- The swinging half of a concealed hinge, used on the doors and hinged roofs of an outdoor steel cabinet. 14 in each, 21,000 a year.
- Datum: the hinge pin's axis, 6.35 mm pin.
- Door or roof: 3.04 mm steel sheet whose outer face is 9 mm from the axis. The leaf fixes to its inner face, on the side toward the free edge, and mustn't show outside.
- Fixed half: has a gap 65.5 mm long for the knuckle, clear to 9 mm from the axis.
- Motion: 110° on doors, 45° on roofs, by hand.
- Load: a locked door is pulled outward with 670 N at its top hinge-side corner, height 1,175. With hinges at 146 and 1,063, the upper one takes 670 × 1,029 / 917 = 752 N.
- The hinge also earths the door, so metal must touch metal at the pin.
- Rain and road salt, −40 to +40 °C.

A strip with one end curled round the pin makes leaf and knuckle in one piece, and at 21,000 a year it comes complete from one progressive die. Stainless steel lets the knuckle stay bare. It then earths the door through the pin without rusting, while the rest is coated with the door.

The door's inner face is 5.96 mm from the axis, so I make that the knuckle's outer radius. The flat then runs off the curl as a tangent and lies directly on the sheet, with no joggle. In 2.66 mm strip this leaves a 6.6 mm bore, 0.25 mm over the pin.

The knuckle is 64 mm long, with 0.75 mm of play at each end. An outward pull tries to open the curl: 752 N × 4.63 mm over a section of 64 × 2.66 mm gives 46 MPa in bending, far below yield. The flat reaches 28 mm from the axis, for welding.

The part in build123d (millimetres):

```python
"""Moving leaf."""

import math
from build123d import *

T = 3.04
T12 = 2.66
HINGE_IN = 9
KNUCKLE_L = 64
LEAF_W = 28


def polar(radius, angle, about=(0, 0)):
    return about[0] + radius * math.cos(math.radians(angle)), about[1] + radius * math.sin(math.radians(angle))


def outline(points):
    """A closed sketch through (u, v) or (u, v, corner radius)."""
    corners = []
    for k, p in enumerate(points):
        here, radius = Vector(*p[:2]), p[2] if len(p) > 2 else 0
        a, b = ((Vector(*q[:2]) - here).normalized() for q in (points[k - 1], points[(k + 1) % len(points)]))
        half = math.radians(a.get_angle(b)) / 2
        run = radius / math.tan(half)
        corners.append((here + a * run, here + (a + b).normalized() * (radius / math.sin(half) - radius), here + b * run) if radius else (here,))
    edges = []
    for this, following in zip(corners, corners[1:] + corners[:1]):
        if len(this) == 3:
            edges.append(Edge.make_three_point_arc(*this))
        if (following[0] - this[-1]).length > 1e-6:
            edges.append(Edge.make_line(this[-1], following[0]))
    return Face(Wire(edges))


def rect(u0, v0, u1, v1, radius=0):
    return outline([(u0, v0, radius), (u1, v0, radius), (u1, v1, radius), (u0, v1, radius)])


def band(inner, outer, start, end, about=(0, 0)):
    """Part of a ring."""
    rims = [[polar(r, a, about) for a in (start, (start + end) / 2, end)] for r in (inner, outer)]
    return Face(Wire([*(Edge.make_three_point_arc(*rim) for rim in rims), *(Edge.make_line(rims[0][k], rims[1][k]) for k in (0, 2))]))


def extruded(plane, way, sketch, start, end, mode):
    faces = [Pos(Vector(way) * start) * plane.location * face for face in (sketch if isinstance(sketch, list) else [sketch])]
    extrude(faces, amount=end - start, dir=way, mode=mode)


def along_z(sketch, start, end, mode=Mode.ADD):
    """Extrudes a sketch drawn in (x, y)."""
    extruded(Plane.XY, (0, 0, 1), sketch, start, end, mode)


outer = HINGE_IN - T
with BuildPart() as leaf:
    along_z(rect(0, -outer, LEAF_W, T12 - outer), -KNUCKLE_L / 2, KNUCKLE_L / 2)
    along_z(band(outer - T12, outer, 0, 270), -KNUCKLE_L / 2, KNUCKLE_L / 2)

result = leaf.part
```
